A toggle clamp has to report that it is locked. This part holds the limit switch in front of the clamp's piston rod; 360 a year, three for each machine.
- The clamp's iron body has a flat face, 56 mm wide, with a window 45 mm wide in its middle. The rod moves square to this face, through the window's centre line.
- When the clamp is shut, the rod's end stands 17 mm inside the face. The links have then passed their centre by 0.6 mm, and they move as far as the rod does.
- The switch has an M12x1 neck, 12 mm long, with a nut 18 mm across flats. Its tip is 29 mm from the shoulder under the neck. It switches at 1.5 and 8.5 mm of its 11 mm travel.
- The second step must come only after the links have passed centre.
- Oil mist and vibration are present.

The thickness of this plate decides when the switch signals. The switch's shoulder lies on the outside, so with 3 mm of plate the tip would reach 29 - 3 = 26 mm inside the face. The rod stops at 17 mm and presses it by 9. With the plate alone, the step at 8.5 mm therefore comes 0.5 mm before the end of the stroke, when the links are 0.1 mm past centre. A 2 mm plate would signal before they get there, and a 4 mm plate would press only 8 mm and never reach the second step.

So it is a flat piece of 3 mm S235, laser-cut and zinc-plated, 59 x 24 mm. The middle hole is 12.3 mm for the neck, and the nut lies in the window.

The plate alone doesn't make the signal safe. Sheet of 3 mm may be 0.2 mm thin, and the second step then comes 0.1 mm before centre: the switch reports a lock that isn't there. So shim washers, 12 x 18 mm and 0.1 mm thick, go between the switch's shoulder and the plate. They are bought, and eight come with each plate. With the clamp shut, add them until the second step no longer comes, then take out three. The step then comes 0.2 to 0.3 mm before the end of the stroke, with the links 0.3 to 0.4 mm past centre. Sheet 0.2 mm thin may take all eight washers to find that point, and keeps four or five; sheet 0.2 mm thick keeps one or none.

Beside the window the body has only 5.5 mm of wall on each side. The two 4.5 mm holes are 50.5 mm apart, which puts M4 screws in the middle of those walls.

CAD program (OpenSCAD, mm):

```openscad
// Switch holder.

$fn = 96;

CLEAR_4 = 4.5;
HOLDER_SCREWS = [[0, -25.25], [0, 25.25]];
HOLDER_T = 3;  // shim washers between it and the switch's shoulder set the second step
eps = 0.01;

module block(x0, x1, y0, y1, z0, z1, radius) {
    translate([x0, y0, z0])
        linear_extrude(z1 - z0)
            offset(r = radius)
                translate([radius, radius])
                    square([x1 - x0 - 2 * radius, y1 - y0 - 2 * radius]);
}

module holes(d, start, end, at = [[0, 0]]) {
    for (spot = at)
        translate([spot[0], spot[1], start - eps])
            cylinder(d = d, h = end - start + 2 * eps);
}

module switch_holder() {
    difference() {
        block(-12, 12, -29.5, 29.5, 0, HOLDER_T, radius = 3);
        holes(12.3, 0, HOLDER_T);
        holes(CLEAR_4, 0, HOLDER_T, HOLDER_SCREWS);
    }
}

switch_holder();
```
